Lead engineer's note: rear skin of a small humanoid's trunk, behind a slide-in battery. Five a year, indoor use, frequent falls.

From the hip axis, x forward, z up:

- Frame's back plate: outer face x = -58, y = ±54, z = 156 to 309, with a 60 × 48 fuse opening centred at z = 237.
- Battery cage: flanges lie at x = -62. M3 screws pass to the plate at y = ±49, z = 180, 217, 248, 272, 302.
- Battery: slides down with its front face at x = -64.5, y = ±38.7.
- Dock: 8 mm hexagon spacers stand on the plate at y = ±39, z = 164.
- Side shells: joint at x = -47, M3 threads at y = ±80, z = 196.
- Shoulder mounts: need the space ahead of x = -54 above z = 249, less a 20 mm radius in that corner.

It also carries, on the right, a keyed 16 mm stop button with an 18 mm nut, and a 19 × 12.7 mm rocker that snaps into a 2 mm panel.

The cover is sandwiched between plate and cage, so over the plate it is a solid 4 mm sheet. A backward fall then goes straight through it into the frame. Toward the flanks it thins to a 2.5 mm skin that wraps forward to the side shells. I print it in PA12 powder, which gives both in one piece without a mould.

Two ribs at y = ±33.5 guide the battery. They stand 2.2 mm proud and leave 0.3 mm to the pack. Their tops slope over 12 mm, so that the pack can't catch as it enters.

The fuse opening repeats the plate's, so fuses are changed with the pack out. The spacers pass through round holes and stand on metal, not on nylon.

The stop button gets a 3 mm panel with a keyway, so that it can't turn. Behind it is a well 27 mm across, room for a socket spanner on the nut. The rocker sits below in a thickened frame, thinned to the 2 mm that its barbs need.

CAD program (CadQuery, mm):

```python
"""Back cover. Lies on the back plate, under the cage, and wraps round to the side shells. Two ribs guide the pack; with the pack out, the fuses are changed through its hatch."""

import math
import cadquery as cq

SHOULDER, SHOULDER_UP = (-2, 106, 302), 30  # middle of the pitch servo's face, and the rise of its axis
CLEARANCE = {2: 2.4, 2.5: 2.9, 3: 3.4, 4: 4.5}
CAP_HEAD = {2.5: 4.5, 3: 5.5, 4: 7.0}  # ISO 4762
PRINT_PLAY = 0.3
SHELL_WALL = 2.5
SEAM = 0.3
SIDE_Y = 46
SIDE_T = 6
BACK_X = -54
BACK_T = 4
TOP_Z = 295
TOP_T = 3
BACK_Z = (156, 309)
BACK_W = 54
FUSE_HATCH = (237, 60, 48)
SLOPE_DEPTH = 42
MOUNT_X = (-54, 40.7)
MOUNT_BOTTOM = 249
MOUNT_ROUND = 20
SKIN_ROWS = [(24, 106, -98, 14, 3.2, 3.2, -42), (68, 106, -98, 16, 3.2, 3.2, -42), (88, 105, -98, 26, 3.0, 3.2, -42), (104, 98, -97, 45, 3.1, 3.0, -40),
             (122, 90, -92, 61, 3.8, 3.0, -32), (145, 85, -80, 64, 4.6, 3.2, -20), (170, 86, -69, 64, 5, 3.8, -8), (205, 93, -66, 64, 5, 4.4, 0),
             (245, 97, -66, 64, 5, 4.6, 0), (304, 94, -66, 63, 5, 4.6, 0)]
BACK_FACE = -62
BACK_SEAM = -47
BACK_COVER_Z = (154, 184)
CHEST_GRIP = 4
BACK_COVER_BOLT = (196, 80)
STOP_AT = (-72, 224)
STOP_PANEL = 3
STOP_THREAD = 16
STOP_WELL_R, STOP_KEYWAY = 13.5, (1.7, 17.9)  # room for an 18 mm socket on its nut; the keyway of IEC 60947-5-1 for a hole of 16
SWITCH_AT, SWITCH_PANEL, SWITCH_BODY = (-65, 191), 2, (19, 12.7, 11)  # a snap-in rocker for a 19 x 13 cut-out
CAGE_Z = (172, 318)
CAGE_BOLTS = (180, 248, 272)
BATTERY_X = (-142.5, -64.5)
GUIDE_RIB = (33.5, 3, 12)
SPACER_Y = 39
SPACER_Z = 164
SPACER_AF = 8
BACK_MARKERS = (302, 217)


def across(x):
    """A workplane across x: sketches in y and z, extrusions run forward."""
    return cq.Workplane("YZ", origin=(x, 0, 0))


def section(z, half, back, front, before, behind, mid):
    """The outline at height z, widest at x = mid. before, behind: 2 an ellipse, 3 full, 6 nearly square."""
    edges = []
    for high, power in ((front - mid, before), (back - mid, behind)):
        fine = []
        for k in range(401):
            t = k * math.pi / 400
            rise = abs(math.sin(t)) ** (2 / power) if 0 < k < 400 else 0
            fine.append(cq.Vector(mid + high * rise, -half * math.copysign(abs(math.cos(t)) ** (2 / power), math.cos(t)), z))
        run = [0]
        for a, b in zip(fine, fine[1:]):
            run.append(run[-1] + (b - a).Length)
        points = [fine[0]]
        for k in range(1, 16):
            s = run[-1] * k / 16
            i = sum(r <= s for r in run) - 1
            points.append(fine[i] + (fine[i + 1] - fine[i]) * ((s - run[i]) / (run[i + 1] - run[i])))
        points.append(fine[-1])
        ways = [cq.Vector(way * high, 0, 0).normalized() * (run[-1] / 16) for way in (1, -1)]
        edges.append(cq.Edge.makeSpline(points, tangents=ways, parameters=list(range(17)), scale=False))
    return cq.Wire.assembleEdges(edges)


def lofted(rows, count):
    """A smooth solid upward through rows (z, half, back, front, before, behind, mid), laid at even steps."""
    steps = [math.hypot(b[0] - a[0], max(abs(v - u) for u, v in zip(a[1:4], b[1:4]))) for a, b in zip(rows, rows[1:])]
    rates = [[(v - u) / h for u, v in zip(a, b)] for a, b, h in zip(rows, rows[1:], steps)]
    slopes = [rates[0], *([2 * p * q / (p + q) if p * q > 0 else 0 for p, q in zip(a, b)] for a, b in zip(rates, rates[1:])), rates[-1]]
    wires = []
    for i in range(count):
        s, k = i * sum(steps) / (count - 1), 0
        while k < len(steps) - 1 and s > steps[k]:
            s, k = s - steps[k], k + 1
        t, h = s / steps[k], steps[k]
        wires.append(section(*((1 + 2 * t) * (1 - t) ** 2 * a + t * (1 - t) ** 2 * h * p + t * t * (3 - 2 * t) * b + t * t * (t - 1) * h * q
                               for a, b, p, q in zip(rows[k], rows[k + 1], slopes[k], slopes[k + 1]))))
    return cq.Solid.makeLoft(wires)


SIDE_OUT = SIDE_Y + SIDE_T
SIDE_MID = SIDE_Y + SIDE_T / 2
BACK_OUT = BACK_X - BACK_T
TOP_OUT = TOP_Z + TOP_T
back_cover_bolts = [(side * BACK_COVER_BOLT[1], BACK_COVER_BOLT[0]) for side in (1, -1)]
plate_bolts = [(side * SIDE_MID, z) for side in (1, -1) for z in CAGE_BOLTS + BACK_MARKERS]
spacer_seats = [(side * SPACER_Y, SPACER_Z) for side in (1, -1)]


def trunk_body(wall, x_back):
    """The trunk from x_back forward, up to the shoulders; with a wall, the room inside it."""
    rows = []
    for k, (z, half, back, front, before, behind, mid) in enumerate(SKIN_ROWS):
        a, b = SKIN_ROWS[max(k - 1, 0)], SKIN_ROWS[min(k + 1, len(SKIN_ROWS) - 1)]
        side, rear, fore = (wall * math.hypot(1, (b[i] - a[i]) / (b[0] - a[0])) for i in (1, 2, 3))
        rows.append((z, half - side, back + rear, front - fore, before, behind, mid))
    # the top and the two shoulder slopes, seen from the front
    c, s = math.cos(math.radians(SHOULDER_UP)), math.sin(math.radians(SHOULDER_UP))
    reach = SHOULDER[1] * c + SHOULDER[2] * s - SLOPE_DEPTH - wall
    top = TOP_OUT - wall
    top_y, low_z = (reach - top * s) / c, (reach - 130 * c) / s
    limits = across(x_back).polyline([(-130, 0), (130, 0), (130, low_z), (top_y, top), (-top_y, top), (-130, low_z)]).close().extrude(-x_back)
    return cq.Workplane(obj=lofted(rows, 20)).intersect(limits)


def skin_lug(y, z, half, low, high):
    """A lug that runs outward from a screw to the skin; it is left standing in the trunk's room."""
    side = math.copysign(1, y)
    return (
        across(low)
        .moveTo(side * 130, z - half)
        .lineTo(y, z - half)
        .threePointArc((y - side * half, z), (y, z + half))
        .lineTo(side * 130, z + half)
        .close()
        .extrude(high - low)
    )


BACK_ZONE = [(-SIDE_OUT - 8, BACK_COVER_Z[0]), (SIDE_OUT + 8, BACK_COVER_Z[0]), (90, BACK_COVER_Z[1]), (110, BACK_COVER_Z[1]), (110, 320), (-110, 320), (-110, BACK_COVER_Z[1]), (-90, BACK_COVER_Z[1])]

(rib_y, rib_w, ramp), crest, (length, width, _) = GUIDE_RIB, BATTERY_X[1] + PRINT_PLAY, SWITCH_BODY
depth = BACK_SEAM - BACK_FACE
bolt_seat = BACK_SEAM - CHEST_GRIP

room = trunk_body(SHELL_WALL, BACK_OUT)
for y, z in back_cover_bolts:
    room = room.cut(skin_lug(y, z, 5.5, bolt_seat - 20, bolt_seat + CHEST_GRIP + 2))

zone = across(BACK_FACE).polyline([(y, z + SEAM) for y, z in BACK_ZONE]).close().extrude(depth)
cover = trunk_body(0, BACK_FACE).cut(room).intersect(zone)

# flats for the stop button and the main switch
cover = (
    cover
    .union(across(BACK_FACE).moveTo(*STOP_AT).circle(STOP_WELL_R + SHELL_WALL).extrude(depth))
    .cut(across(BACK_FACE + STOP_PANEL).moveTo(*STOP_AT).circle(STOP_WELL_R).extrude(depth - STOP_PANEL))
    .cut(across(BACK_FACE).moveTo(*STOP_AT).circle((STOP_THREAD + PRINT_PLAY) / 2).extrude(STOP_PANEL))
    .cut(
        across(BACK_FACE)
        .moveTo(STOP_AT[0], STOP_AT[1] + STOP_THREAD / 2)
        .rect(STOP_KEYWAY[0] + 0.1, 2 * (STOP_KEYWAY[1] - STOP_THREAD))
        .extrude(STOP_PANEL)
    )
    .union(across(BACK_FACE).moveTo(*SWITCH_AT).rect(width + 6, length + 8).extrude(6).edges("|X").fillet(2))
    .cut(across(BACK_FACE + SWITCH_PANEL).moveTo(*SWITCH_AT).rect(width + 2, length + 4).extrude(10))
    .cut(across(BACK_FACE).moveTo(*SWITCH_AT).rect(width + PRINT_PLAY, length + PRINT_PLAY).extrude(SWITCH_PANEL))
)

top_strip = cq.Workplane(origin=(BACK_FACE, -BACK_W - 1, TOP_Z - 6)).box(BACK_OUT - BACK_FACE, 2 * BACK_W + 2, BACK_Z[1] - TOP_Z + 6, centered=False)
plate_room = cq.Workplane(origin=(BACK_OUT, -BACK_W - 0.5, 140)).box(-BACK_OUT, 2 * BACK_W + 1, 180, centered=False)
mount_x, mount_z = MOUNT_X[0] - PRINT_PLAY, MOUNT_BOTTOM - PRINT_PLAY
mount_room = (
    cq.Workplane(origin=(mount_x, -130, mount_z))
    .box(-mount_x, 260, 340 - mount_z, centered=False)
    .edges("<X and <Z")
    .fillet(MOUNT_ROUND)
)
cover = cover.union(top_strip).cut(plate_room).cut(mount_room)

for y in (rib_y, -rib_y):
    rib = (
        cq.Workplane("XZ", origin=(0, y + rib_w / 2, 0))
        .polyline([(BACK_FACE, CAGE_Z[0] + 2), (crest, CAGE_Z[0] + 2), (crest, BACK_Z[1] - ramp), (BACK_FACE, BACK_Z[1])])
        .close()
        .extrude(rib_w)
    )
    cover = cover.union(rib)

cover = (
    cover
    .cut(across(BACK_FACE).moveTo(0, FUSE_HATCH[0]).rect(FUSE_HATCH[1], FUSE_HATCH[2]).extrude(BACK_OUT - BACK_FACE).edges("|X").fillet(5))
    .cut(across(bolt_seat - 0.01).pushPoints(back_cover_bolts).circle(CLEARANCE[3] / 2).extrude(CHEST_GRIP + 0.01))
    .cut(across(bolt_seat - 20).pushPoints(back_cover_bolts).circle(CAP_HEAD[3] / 2 + 0.4).extrude(20))
    .cut(across(BACK_FACE).pushPoints(plate_bolts).circle(CLEARANCE[3] / 2).extrude(5))
    .cut(across(BACK_FACE).pushPoints(spacer_seats).circle(0.6 * SPACER_AF + PRINT_PLAY).extrude(BACK_OUT - BACK_FACE + 1))  # the spacers stand on the plate itself
)

result = cover
```
